When a window regulator stalls, its toothed sector can tip backward and start to leave the motor's pinion; this part, fixed beside the pinion, must stop it with about 85 N. Measured from the sector's pivot and its rear face, the steel mounting face lies 9.4 mm in front, the tooth roots are at radius 108.6 mm and the tips at 112.2 mm, and the arm behind the sector reaches 104.2 mm. The pinion, 19.8 mm across, is centred at radius 119.2 mm, 9.5° to one side of the guide's line; 9.5 mm screw heads stand at radius 149 mm on that line and at 142 mm, 3.5° to its other side; the door is wet, and 100,000 are needed a year.

The stop has to reach from a face in front of the sector, round its teeth, to its back. A strip bent twice into a Z does this: foot, wall and lip, 14 mm wide in 2.5 mm S235. One die pierces, bends and parts it off, and the strip is then welded on by its foot and plated with the piece that carries it.

The nose stands at radius 106 mm, between the arm's edge and the tooth roots, and 0.5 mm behind the sector, so it doesn't rub in normal running. The lip leans back 10° from there, so only the nose can touch and the teeth pass clear. With 85 N about 20 mm from the weld, the section sees 1,700 / 14.6 mm³ = 116 MPa, against a yield of 235.

The bends have inside radii of one thickness. A 4 mm pilot hole in the foot locates the strip in the die and the piece in the welding jig. The 4 mm corners at the foot keep clear of the nearer screw head.

CAD program (FreeCAD, mm):

```python
"""Sector guide.

x is the radius from the sector's pivot, and z points to the front. The sector's rear face lies at z = -6.6, the mounting face at z = 2.8.
"""

from math import cos, radians, sin, tan
import FreeCAD as App
import Part
from FreeCAD import Vector

FLOAT = 0.1
BOSS_Z = -3.5
DECK_Z = 2.8
PANEL_H = 3
PANEL_Z = BOSS_Z - FLOAT  # the sector's front face
TAIL_Z = PANEL_Z - PANEL_H  # the sector's rear face
GUIDE_T = 2.5
GUIDE_W = 14
GUIDE_CORNER = 4
GUIDE_NOSE, GUIDE_GAP, GUIDE_LIP, GUIDE_LEAN = 106, 0.5, 12, 10  # the lip leans, so that only its nose meets the sector, inside the teeth
GUIDE_END, GUIDE_PILOT = 137, (130.5, 0, 4)


def polar(r, angle):
    return Vector(r * cos(radians(angle)), 0, r * sin(radians(angle)))


def guide_path(offset=0):
    """The strip's centre line: foot, wall and lip. A positive offset moves it towards the front face."""
    nose = Vector(GUIDE_NOSE, 0, TAIL_Z - GUIDE_GAP) - polar(GUIDE_T / 2 - offset, 90 - GUIDE_LEAN)
    heel, foot = nose + polar(GUIDE_LIP - offset, -GUIDE_LEAN), DECK_Z - GUIDE_T / 2 + offset
    bend = Vector(heel.x + (foot - heel.z) * tan(radians(GUIDE_LEAN)), 0, foot)
    return [Vector(GUIDE_END, 0, foot), bend, heel, nose]


def edges_at(shape, points):
    """The edges whose midpoints are the given points."""
    return [e for e in shape.Edges if any(e.CenterOfMass.distanceToPoint(p) < 1e-3 for p in points)]


front, rear = guide_path(GUIDE_T / 2), guide_path(-GUIDE_T / 2)
outline = Part.makePolygon(front + rear[::-1] + front[:1])
outline.translate(Vector(0, -GUIDE_W / 2, 0))
guide = Part.Face(outline).extrude(Vector(0, GUIDE_W, 0))

# inside and outside of the two bends
guide = guide.makeFillet(GUIDE_T, edges_at(guide, [rear[1], front[2]]))
guide = guide.makeFillet(2 * GUIDE_T, edges_at(guide, [front[1], rear[2]]))

# corners of the foot and the lip
end, bend, heel, nose = guide_path()
side = Vector(0, GUIDE_W / 2, 0)
guide = guide.makeFillet(GUIDE_CORNER, edges_at(guide, [end - side, end + side, nose - side, nose + side]))

x, y, d = GUIDE_PILOT
result = guide.cut(Part.makeCylinder(d / 2, GUIDE_T + 2, Vector(x, y, DECK_Z - GUIDE_T - 1)))
Part.show(result)
```
